Operators start, stop and charge a cleaning robot at a flat panel on its back. Design that panel. y is from the robot's midline, z from the floor.

- It lies on a steel wall that has an opening of y ±160, z 215 to 410, and M4 nuts at y ±180, z 225 and 425.
- Side panels end at y ±196. A skirt covers everything below z 162, and the hood everything above z 448.
- On the midline, from the top: stop button, brake release, reset button, main switch, charge socket. All have M22 necks, heads up to 34 mm across, and nuts 27 mm across flats that must lie in the opening.
- Two M22 range sensors look aft at y ±140, z 252.
- Hands push the buttons; mop water splashes the face.
- 300 a year, with no tooling.

Everything here is flat, so the panel is routed from 3 mm grained ABS sheet, which needs no tooling and no paint. It must not be laser cut: ABS melts at the edge and gives off hydrogen cyanide.

It is 390 mm wide, 1 mm short of each side panel. It runs from z 147 to 472, so skirt and hood hide both cut edges.

The five controls are 38 mm apart. A 27 mm nut is 31 mm over its corners, so 7 mm stays between nuts, and the column needs 4 × 38 + 31 = 183 mm of the opening's 195. The stop button sits highest, at z 385. That is 25 mm below the opening's edge, where the steel wall backs a hard push.

All seven holes are 22.3 mm, the usual clearance for M22. Four 4.5 mm holes take the M4 screws. The panel has no vents. Two columns of seven slots, 80 × 5 mm, to either side of the controls would open 55 cm² of the face to mop water, which could reach the contacts of the controls and the charge socket behind it, and the brief asks for no air. So a control, a sensor or a screw fills every hole.

The model, in FreeCAD:

```python
"""Rear panel. x runs forward from the robot's rear face, y to its left, z up from the floor."""

import FreeCAD as App
import Part
from FreeCAD import Vector

FORE = Vector(1, 0, 0)
WALL = 3
WAIST_X = 16
WAIST_Z = 147
WAIST_LAP = 196
PANEL_Z = {name: 385 - 38 * k for k, name in enumerate(("Stop button", "Brake release", "Reset button", "Main switch", "Charge socket"))}
PANEL_HOLE, SONAR_Y, SONAR_Z = 22.3, 140, 252  # IEC 60947-5-1 panel holes; two range sensors look aft
SCREWS = {
    "rear panel": [(s * 180, z) for s in (1, -1) for z in (225, 425)],  # M4
}


def rounds(d, places):
    """Round holes through the panel at each (y, z)."""
    return [Part.makeCylinder(d / 2, WALL + 2, Vector(WAIST_X - 1, y, z), FORE) for y, z in places]


panel = Part.makeBox(WALL, 2 * (WAIST_LAP - 1), 472 - WAIST_Z, Vector(WAIST_X, 1 - WAIST_LAP, WAIST_Z))
panel = panel.makeFillet(2, [e for e in panel.Edges if e.BoundBox.XLength > WALL / 2])

holes = rounds(PANEL_HOLE, [*[(0, z) for z in PANEL_Z.values()], *[(s * SONAR_Y, SONAR_Z) for s in (1, -1)]])
holes += rounds(4.5, SCREWS["rear panel"])

result = panel.cut(holes)
Part.show(result)
```
